In a spring-applied holding brake, this is the fixed face against which a friction disc is pressed with 137 N; it takes 1.0 N m from the disc, dry and warm. The disc rubs out to 39 mm diameter, and a boss on it, 31.6 mm across, turns and rises 0.8 mm past the rubbing plane. Three M3 screws with 5.7 mm heads hold the part on 5 mm spacers at radius 22.5 mm, at 75°, 195° and 315°; three more such screws must pass through it, heads included, at the same radius at 15°, 135° and 255°. The housing's bore is 51.8 mm, and the winding begins 4.7 mm behind the rubbing plane, with the 1.65 mm screw heads in between. Yearly need: 20,000.

A flat ring does the job, blanked from DC01 strip. Both faces are ground parallel, because the disc must bear all round, and phosphated against rust.

The 33 mm bore clears the boss by 0.7 mm and leaves a rubbing band from 33 to 39 mm. The outside is 49.6 mm. A closed 3.4 mm hole at radius 22.5 would leave only 0.6 mm to the rim, too thin to blank cleanly, so all six openings are notches open to the outside. Three are 3.4 mm wide for the fixing screws and three 6.2 mm wide for the passing heads.

The wide notches leave 2.9 mm of ring. Taken as a simple beam of 37.7 mm between screws under 46 N, the 2.3 mm thickness sees 217 / 2.56 = 85 MPa, which mild steel carries.

The model, in CadQuery:

```python
"""Brake plate."""

import cadquery as cq

CLEAR = {2: 2.4, 2.5: 2.9, 3: 3.4}
BRAKE_PCR = 22.5
MOUNT_ANGLE = 15
SPACER_ANGLE = 75
PLATE_T = 2.3
PLATE_D = 49.6
PLATE_BORE = 33
HEAD_NOTCH_W = 6.2
PLATE_NOTCHES = [(SPACER_ANGLE, CLEAR[3]), (MOUNT_ANGLE, HEAD_NOTCH_W)]
outside = PLATE_D
bore = PLATE_BORE
thickness = PLATE_T
notches = PLATE_NOTCHES

ring = cq.Workplane("XY").circle(outside / 2).circle(bore / 2).extrude(thickness)
for first, width in notches:
    ring = ring.cut(
        cq.Workplane("XY")
        .polarArray(BRAKE_PCR + width / 2, first, 360, 3)
        .slot2D(2 * width, width)
        .extrude(thickness)
    )

result = ring
```
